Our robot's forks are hollow welded steel boxes that still lack their tips. Each box ends 1,050 mm from the heel in an open mouth 100 wide and 20 high, measured over its walls, its top level with the fork's upper face. The walls are 6 thick at top and bottom and 4 at the sides. The tip has to close it and bring the fork to 1,150.

It leads the fork into a Euro pallet's opening, 227 wide and 100 high. When the pallet is centred, the fork's outer side runs 22 mm from the pallet's outer block. Pallets that lie further off should be nudged into line, not speared. The far end of the pallet rests on the tip, so take 2 kN anywhere on it, downward. It will scrape on wood and now and then on concrete. Hands come near it too.

50 a year.

A solid plate suits a part that is scraped and bumped. I laser-cut it from 20 mm S355, as thick as the box's mouth is high, so it can be butt-welded all round to top, bottom and both sides and closes the fork flush.

It is 100 wide at the weld and 100 long. Each side tapers by 25, to 50 mm at the front. With the 22 mm that the fork already has, the tip enters beside a block that stands about 45 out of line, and the slanted edge then pushes the pallet over. Corner radii of 20 keep it from digging into the wood.

The worst load is 2 kN at the very end: 200 N m on a 100 x 20 section, or 30 MPa in the plate. The weld has only the box's walls to hold: 32 MPa if it goes right through them, 44 MPa if it goes only 3 mm deep. S355 bears either easily. The piece is tumbled before welding, which takes the sharp edges off for hands and wood alike, and is coated with the cradle.

The model, in OpenSCAD:

```openscad
// Fork nose. Butt-welded all round, to the box's top, bottom and both sides.
// x runs forward from the weld, z up from the underside.

$fn = 96;

fork_w = 100;
fork_nose = [100, 20];  // length, thickness
nose_taper = 25;        // the noses find a pallet that stands 45 aside
nose_r = 20;

length = fork_nose[0];
thickness = fork_nose[1];

module outline() {
    hull() {
        // front corners rounded
        offset(r = nose_r) offset(delta = -nose_r)
            polygon([
                [0, fork_w / 2],
                [0, -fork_w / 2],
                [length, nose_taper - fork_w / 2],
                [length, fork_w / 2 - nose_taper]
            ]);
        // weld edge keeps its sharp corners
        polygon([[0, fork_w / 2], [0, -fork_w / 2], [nose_r, 0]]);
    }
}

linear_extrude(height = thickness) outline();
```
